This part holds the camera of a gimbal and turns about the pitch axis between two pods. Datum: the middle of that axis; x across, y back, z up.

- Camera: 19 wide, up to 20 g, its back at y = 6.65, with M1.4 screws on a 15 mm square.
- Pods: inner faces at x = ±16.4. Behind, keep within radius 15.3, and clear of the arms that join the pods: their faces run at 45° from radius 15.6 at x = ±10.8 to radius 10.8 at x = ±15.6, and stay at 10.8 from there to the pods.
- Motor side: a steel rotor cup, Ø16.4, back face at x = 11.3, hub Ø6.4 to 10.7, three 3.0 wide slots at radius 5.2, evenly spaced, each 56° between the centres of its ends. No access for screws.
- Idle side: a hollow stub seats at x = −12.4, with a Ø7.6 spigot 0.6 long and M1.2 screws at y = −3.7, z = ±6.9. A fixed fin, 1.2 thick, reaches in to x = −14.2 at radius up to 8.6, pointing forward and 22.5° down; it must stop the pitch just past ±120°.
- A sensor board, 15.6 × 8.8 × 0.8, with M1.2 screws at x = −6.2, z = 2.8 and x = 6.2, z = −2.8, sits rigidly behind the camera under a removable plate.
- Lead plugs needing 4.0 mm pass from the idle pod to the camera's back.
- 10 N push. 20,000 a year.

The cradle is a U: two hollow cheeks and a back wall. I mould it in PA6-GF30, opening along the camera's axis, with a slide to hollow each cheek.

The cheeks are Ø21, 19.2 apart at the seat and opening slightly forward as draft. They end at x = ±16.1, 0.3 from the pods. With no access for screws, the rotor cup is bonded to the motor cheek's floor; its hub enters a Ø6.6 pilot and two pegs fit the ends of its slots, so the torque doesn't rest on glue alone.

The idle cheek has a raised ring and two bosses for the stub, and two ribs that meet the fin about 4° past each end. A window 4.4 high takes the plugs straight to the camera's back, and a groove takes their leads.

In the back wall a recess takes the plate, and a deeper pocket the sensor board. The board's two screw bosses stand out behind and sweep a radius of 14.4, the cradle's largest.

The model, in build123d:

```python
"""Cradle."""

from math import cos, radians, sin, tan
from build123d import *

TILT = 22.5  # the pods, with the motor and the fin, lean so much about the pitch axis, front up
PITCH_RANGE = 120
OVERRUN = 4  # the hard stops stand about so far past each range
WALL = 1.0
COVER_T = 0.9
DRAFT = 0.6
SEAM = 0.12  # gap round a sunk cover
RUNNING_GAP = 0.3  # between links that move
PILOT_PLAY = 0.2  # on the diameter of a moulded pilot
CLEAR_D = 1.5
BOSS_D = 2.9
CSK_D = 2.7
SMALL_PILOT_D = 1.0
ROTOR_BACK_Z = 8.8
MOTOR_L = 9.4
WINDOW_D, WINDOW_ARC, WINDOW_ANGLES = 3.0, 56, (30, 150, 270)
CUP_WINDOW_R = 5.2
CUP_HUB_D = 6.4
BOARD_PLAY = 0.2
SEAT_L = 3.7
POD_D = 21.0
POD_INNER_X = 16.4
PITCH_MOTOR_X = POD_INNER_X + SEAT_L
CAMERA_W, CAMERA_SEAT_Y = 19.2, 6.65
CHEEK_X, CHEEK_CHAMFER = POD_INNER_X - RUNNING_GAP, 1.45
BACK_H, BACK_TOP_Y, BACK_Y, BACK_FLAT_H = 19.3, 8.4, 11.8, 13.6
WEB_Y, SHOULDER_X, SHOULDER_TOP_R, SHOULDER_SLOPE, SHOULDER_BLEND, BACK_EDGE = 3.0, (9.8, 15.0), 13.7, 32, 3, 1.2
RUN_OUT_Y = 2.0  # from the axis to its run-out, the cheeks' chamfer is straight, so that it draws
PLATE_W, PLATE_H, PLATE_SINK = 18.2, 17.4, 0.65
CORNER_PAD, CORNER_PAD_R = 5.7, 1.6
RIM_NOTCH_W = 6.0
PLATE_SCREW_Z = 7.2
CAMERA_HOLES, CAMERA_HEAD_Y = 15.0, 8.0  # four M1.4 screws into the camera's back
CABLE_HOLE_D = 4.2
STUB_SCREWS = [(-3.7, -6.9), (-3.7, 6.9)]  # y, z
LEAD_FLOOR_X, LEAD_BEVEL, LEAD_WINDOW_H, LEAD_WINDOW_Y = 10.45, 0.5, 4.4, 9.1  # the leads' way from the cheek's hole to the camera's back
IMU_W, IMU_H, IMU_SCREWS, IMU_BOSS_Y = 15.6, 8.8, [(-6.2, 2.8), (6.2, -2.8)], 13.7
IMU_FLOOR_Y = BACK_Y - COVER_T
IDLE_FLOOR_X = 10.7
STUB_X = 12.4
STUB_HUB_D = 9.6
SPIGOT_D = 7.6
FIN_ANGLE = 135
FIN_T = 1.2
STOP_RIB_R = 7.4
ON_FLOOR = (Align.CENTER, Align.CENTER, Align.MIN)
HANGING = (Align.CENTER, Align.CENTER, Align.MAX)
PITCH_SEAT = Plane((PITCH_MOTOR_X, 0, 0), (0, 0, -1), (-1, 0, 0)).location
PLATE_Y = CAMERA_SEAT_Y + PLATE_SINK
SLOPE = tan(radians(DRAFT))


def polar(radius, angles):
    return [(radius * cos(radians(a)), radius * sin(radians(a))) for a in angles]


def across(d):
    """The plane y = d, with x and z on it; it faces forward, to -y."""
    return Plane.XZ.offset(-d)


def outline(plane, *corners):
    """A closed sketch through corners; a third number rounds that corner."""
    with BuildSketch(plane) as sketch:
        Polygon(*[c[:2] for c in corners], align=None)
        for corner in corners:
            if len(corner) == 3:
                fillet(sketch.vertices().sort_by_distance((*corner[:2], 0))[0], corner[2])
    return sketch.sketch


def drafted(sketch, amount, angle=DRAFT):
    """A sketch extruded with draft: it narrows along the way, or widens if the angle is negative."""
    solids = []
    for face in sketch.faces():
        way = face.normal_at() * amount
        with BuildPart() as prism:
            extrude(face, amount=abs(amount), dir=way)
            draft([f for f in prism.faces() if abs(f.normal_at().dot(way)) < 0.001], Plane(face.center(), z_dir=way), angle)
        solids += prism.solids()
    return solids


def mirrored(half):
    """Corners of a symmetric outline, from those on +x."""
    return [*half, *[(-c[0], *c[1:]) for c in reversed(half)]]


def camera_room():
    """The room between the cheeks, whose faces have draft, with the run-out of their chamfers."""
    half, top = CAMERA_W / 2, POD_D / 2 - CHEEK_CHAMFER
    with BuildPart() as room:
        extrude(outline(Plane.XY, *mirrored([(half, CAMERA_SEAT_Y), (half + (CAMERA_SEAT_Y + POD_D) * SLOPE, -POD_D)])), amount=POD_D, both=True)
        notch = [(half - 0.5, top - 0.5), (half + 3, top + 3)]
        revolve(outline(Plane.XZ, *mirrored(notch)), Axis.X, 180)
        for side in (-1, 1):
            corners = mirrored([(x, side * z) for x, z in notch])
            extrude(outline(Plane.XZ, *corners), amount=RUN_OUT_Y, dir=(0, 1, 0))
            extrude(outline(across(RUN_OUT_Y), *corners), amount=2 * CHEEK_CHAMFER, dir=(0, WEB_Y - RUN_OUT_Y, side * CHEEK_CHAMFER))
    return room.part


def plate_outline(y, grow):
    with BuildSketch(across(y)) as sketch:
        Rectangle(PLATE_W + 2 * grow, PLATE_H + 2 * grow)
        with GridLocations(2 * (CORNER_PAD + grow) + PLATE_W, 2 * (CORNER_PAD + grow) + PLATE_H, 2, 2):
            RectangleRounded(PLATE_W, PLATE_H, CORNER_PAD_R - grow, mode=Mode.SUBTRACT)
        fillet([v for v in sketch.vertices() if abs(v.X) > PLATE_W / 2 - 0.1 or abs(v.Y) > PLATE_H / 2 - 0.1], 0.7 + grow)
    return sketch.sketch


def cheek_room(floor_x, side):
    """The hollow of a cheek, open toward its pod."""
    mouth = POD_D / 2 - WALL
    bottom = mouth - (CHEEK_X - floor_x) * SLOPE
    with BuildPart() as room:
        revolve(outline(Plane.XY, *[(side * x, r) for x, r in ((CHEEK_X, 0), (CHEEK_X, mouth), (floor_x + 0.8, bottom), (floor_x, bottom - 0.8), (floor_x, 0))]), Axis.X)
    return room.part


def lead_passage():
    """A groove inside the idle cheek, clear of the camera's side, and a window behind the camera's seat, which the plugs pass straight from the pod.
    The window opens before the plate for the video lead, and behind it for the sensor lead"""
    with BuildPart() as room:
        extrude(outline(Plane.XY, (-STUB_X, 0), (-LEAD_FLOOR_X, 0), (-LEAD_FLOOR_X, CAMERA_SEAT_Y - LEAD_BEVEL), (LEAD_BEVEL - LEAD_FLOOR_X, CAMERA_SEAT_Y),
                        (-IMU_W / 2, CAMERA_SEAT_Y), (-IMU_W / 2, LEAD_WINDOW_Y), (-STUB_X, LEAD_WINDOW_Y)), amount=LEAD_WINDOW_H / 2, both=True)
    return room.part


radius = POD_D / 2
idle, motor_floor = Plane.YZ.offset(-IDLE_FLOOR_X), PITCH_MOTOR_X - ROTOR_BACK_Z
with BuildPart() as cradle:
    # Back wall, with shoulders that round down to the cheeks
    top, fall = BACK_H / 2, (CHEEK_X - SHOULDER_X[0]) * tan(radians(SHOULDER_SLOPE))
    add(drafted(outline(across(WEB_Y), *mirrored([(SHOULDER_X[0], -top, SHOULDER_BLEND), (CHEEK_X, fall - top), (CHEEK_X, top - fall), (SHOULDER_X[0], top, SHOULDER_BLEND)])), WEB_Y - BACK_Y))
    ridge = BACK_Y - 2 * (BACK_Y - BACK_TOP_Y), BACK_H - BACK_FLAT_H / 2
    extrude(outline(Plane.YZ, (ridge[0], -ridge[1]), (BACK_Y, -BACK_FLAT_H / 2), (BACK_Y, BACK_FLAT_H / 2), ridge, (0, ridge[1]), (0, -ridge[1])), amount=CHEEK_X, both=True, mode=Mode.INTERSECT)
    revolve(outline(Plane.XY, *mirrored([(SHOULDER_X[1], 0), (SHOULDER_X[1], radius - 0.3), (SHOULDER_X[0], SHOULDER_TOP_R, 4)])), Axis.X, mode=Mode.INTERSECT)
    fillet([e for e in cradle.edges() if abs(e.center().Y - BACK_TOP_Y) < 0.8 and abs(e.center().Z) > BACK_FLAT_H / 2], BACK_EDGE)
    with BuildSketch(Plane.YZ):
        Circle(radius)
    extrude(amount=CHEEK_X, both=True)
    add(camera_room(), mode=Mode.SUBTRACT)
    # Recess for the plate, notches in its rim, and the sensor board's pocket
    extrude(plate_outline(CAMERA_SEAT_Y, SEAM), amount=-PLATE_SINK - COVER_T, mode=Mode.SUBTRACT)
    with BuildSketch(across(CAMERA_SEAT_Y)):
        Rectangle(RIM_NOTCH_W, POD_D)
    extrude(amount=-PLATE_SINK, mode=Mode.SUBTRACT)
    with BuildSketch(across(PLATE_Y + COVER_T)):
        RectangleRounded(IMU_W + BOARD_PLAY, IMU_H + BOARD_PLAY, 1)
    extrude(amount=PLATE_Y + COVER_T - IMU_FLOOR_Y, mode=Mode.SUBTRACT)
    with Locations([across(IMU_FLOOR_Y).location * Location(spot) for spot in IMU_SCREWS]):  # bosses for its screws
        Cone(BOSS_D / 2 - 0.05, BOSS_D / 2, IMU_BOSS_Y - IMU_FLOOR_Y, align=HANGING)
        Cylinder(SMALL_PILOT_D / 2, IMU_BOSS_Y - IMU_FLOOR_Y, align=HANGING, mode=Mode.SUBTRACT)
    with BuildSketch(across(CAMERA_SEAT_Y)):
        with GridLocations(CAMERA_HOLES, CAMERA_HOLES, 2, 2):
            Circle(CLEAR_D / 2)
        with GridLocations(0, 2 * PLATE_SCREW_Z, 1, 2):
            Circle(SMALL_PILOT_D / 2)
    extrude(amount=-BACK_Y, mode=Mode.SUBTRACT)
    with BuildSketch(across(CAMERA_HEAD_Y), mode=Mode.PRIVATE) as shape:
        with GridLocations(CAMERA_HOLES, CAMERA_HOLES, 2, 2):
            Circle(CSK_D / 2)
    add(drafted(shape.sketch, -BACK_Y, -DRAFT), mode=Mode.SUBTRACT)
    # Motor cheek: the rotor cup is bonded on its floor, piloted by its hub and keyed by a peg on each side of a spoke
    add(cheek_room(motor_floor, 1), mode=Mode.SUBTRACT)
    with Locations(Rotation(-TILT, 0, 0) * PITCH_SEAT * Location((0, 0, ROTOR_BACK_Z))):
        Cylinder((CUP_HUB_D + PILOT_PLAY) / 2, MOTOR_L - ROTOR_BACK_Z + 0.1, align=ON_FLOOR, mode=Mode.SUBTRACT)
        with Locations(polar(CUP_WINDOW_R, (WINDOW_ANGLES[0] + WINDOW_ARC / 2, WINDOW_ANGLES[1] - WINDOW_ARC / 2))):
            Cone(WINDOW_D / 2 - 2 * PILOT_PLAY, WINDOW_D / 2 - PILOT_PLAY, WALL, align=HANGING)
    # Idle cheek: seat and bosses for the stub, and two ribs that stop the pitch
    add(cheek_room(IDLE_FLOOR_X, -1), mode=Mode.SUBTRACT)
    with BuildSketch(idle):
        Circle(STUB_HUB_D / 2)
        Circle((SPIGOT_D + PILOT_PLAY) / 2, mode=Mode.SUBTRACT)
        Rectangle(STUB_HUB_D, LEAD_WINDOW_H, align=(Align.MIN, Align.CENTER), mode=Mode.SUBTRACT)
        with Locations(STUB_SCREWS):
            Circle(BOSS_D / 2 + 0.3)
    extrude(amount=IDLE_FLOOR_X - STUB_X)
    with BuildSketch(idle, mode=Mode.PRIVATE) as shape:
        for side in (-1, 1):
            with Locations(Rotation(0, 0, 90 + FIN_ANGLE - TILT + side * (PITCH_RANGE + OVERRUN + 9)) * Location((STOP_RIB_R, 0))):
                Rectangle(radius - STOP_RIB_R - 0.6, FIN_T, align=(Align.MIN, Align.CENTER))
    add(drafted(shape.sketch, IDLE_FLOOR_X + 0.4 - CHEEK_X))
    with BuildSketch(Plane.YZ):
        Circle(CABLE_HOLE_D / 2)
        with Locations(STUB_SCREWS):
            Circle(SMALL_PILOT_D / 2)
    extrude(amount=-STUB_X, mode=Mode.SUBTRACT)
    add(lead_passage(), mode=Mode.SUBTRACT)

result = cradle.part
```
